Please design the sheet for the stator core of a 48 V servo motor. The core is 40 mm long; 79 of these sheets and a closing one make it up, so we need 474,000 a year.

A ten-pole rotor, 79 mm across, turns inside at 3000 rpm, or 250 Hz in the iron, and at 3500 rpm at most. The gap is to be 0.5 mm. The core is held by its outside alone in an aluminium housing bored 120 H7, which reaches 100 °C; with 0.145 mm of interference at the loosest it carries the 14.3 N m peak.

There are twelve coils, one to a tooth, laid by a needle 3.6 mm wide that passes between neighbouring teeth. Coils lie between 41 and 53 mm from the axis. Each tooth carries about 0.6 mWb at its peak. An insulator sits on each tooth end, located by a peg 2 mm in diameter and 2 mm long, 54 mm from the axis on the tooth's centreline. The core must hold together in handling before it is wound, and may be welded outside.

At 250 Hz the core needs thin insulated sheet, and this many call for a progressive die. I take 0.5 mm M400-50A.

The bore is 80 mm for the 0.5 mm gap. Teeth 10 mm wide carry 0.6 mWb / (10 × 40 mm²) = 1.5 T. The yoke takes half of that flux each way. It is narrowest in the middle of each slot, where 5.2 mm of iron works near 1.4 T. Slot mouths of 4.6 mm give the needle 0.5 mm on each side.

The outside is 120.23 +0.06/-0.05 mm. Against the widest H7 bore that leaves 0.145 mm of interference.

Six half-sheared pegs, 2 mm across and 0.25 mm high, sit on every second tooth and enter the next sheet with 0.02 mm of interference, so the sheets lock as they stack. Twelve outer grooves of 1.5 mm radius keep weld seams below the fitted surface. They and the 2.1 mm insulator holes lie on the tooth centrelines, where the yoke's flux turns into the tooth.

The part in CadQuery (millimetres):

```python
"""Stator lamination."""

import math
import cadquery as cq

STATOR_SEAT = 120
SHEET = 0.5
INTERLOCK_D, INTERLOCK_H, INTERLOCK_FIT = 2, 0.25, 0.02  # half-sheared pegs, which lock the sheets into a pack in the die
TEETH, STATOR_BORE, SHRINK_FIT = 12, 80, 0.23  # the housing is shrunk on at 200 C
TOOTH_W, SHOE_U, YOKE_U, SLOT_R = 10, 41, 53, 0.5  # _U: along a tooth from the axis
SLOT_MOUTH = 4.6  # as wide as the lane between two coils: it passes a winding needle of 3.6
WELD_GROOVE_R = 1.5
PEG_U = 54
PEG_D = 2
PEG_PLAY = 0.1


def polar(r, angle):
    return r * math.cos(math.radians(angle)), r * math.sin(math.radians(angle))


def turned(point, angle):
    """A point turned about the origin."""
    x, y = point
    return polar(math.hypot(x, y), math.degrees(math.atan2(y, x)) + angle)


def around(point, count):
    return [turned(point, 360 * k / count) for k in range(count)]


TOOTH_PITCH = 360 / TEETH
STATOR_INTERLOCKS = around(((SHOE_U + YOKE_U) / 2, 0), TEETH // 2)


def slot_wall():
    """One side of a slot that lies on the x axis: under the shoe, up the tooth and along the yoke."""
    side = TOOTH_W / 2
    return [turned(p, -TOOTH_PITCH / 2) for p in ((SHOE_U, side), (YOKE_U, side))]


def both_sides(half, middle):
    return [*half, middle, *[(x, -y) for x, y in reversed(half)]]


def slot_points():
    half_pitch = math.radians(TOOTH_PITCH / 2)
    shoe_tip = (SHOE_U - SLOT_MOUTH / 2 * math.sin(half_pitch)) / math.cos(half_pitch)
    mouth = [(STATOR_BORE / 2 - 2, -SLOT_MOUTH / 2), (shoe_tip, -SLOT_MOUTH / 2)]
    return both_sides(mouth + slot_wall(), (YOKE_U / math.cos(half_pitch), 0))


outer_r = (STATOR_SEAT + SHRINK_FIT) / 2

slot = cq.Workplane("XY").polyline(slot_points()).close().extrude(SHEET).edges("|Z").fillet(SLOT_R)

sheet = cq.Workplane("XY").circle(outer_r).circle(STATOR_BORE / 2).extrude(SHEET)
for k in range(TEETH):
    sheet = sheet.cut(slot.rotate((0, 0, 0), (0, 0, 1), (k + 0.5) * TOOTH_PITCH))

sheet = (
    sheet
    .polarArray(outer_r, 0, 360, TEETH).circle(WELD_GROOVE_R).cutBlind(SHEET)  # takes the weld seam
    .polarArray(PEG_U, 0, 360, TEETH).circle((PEG_D + PEG_PLAY) / 2).cutBlind(SHEET)
    .pushPoints(STATOR_INTERLOCKS).circle(INTERLOCK_D / 2).cutBlind(INTERLOCK_H)
)

interlocks = (
    cq.Workplane("XY", origin=(0, 0, SHEET))
    .pushPoints(STATOR_INTERLOCKS)
    .circle((INTERLOCK_D + INTERLOCK_FIT) / 2)
    .extrude(INTERLOCK_H)
)

result = sheet.union(interlocks)
```
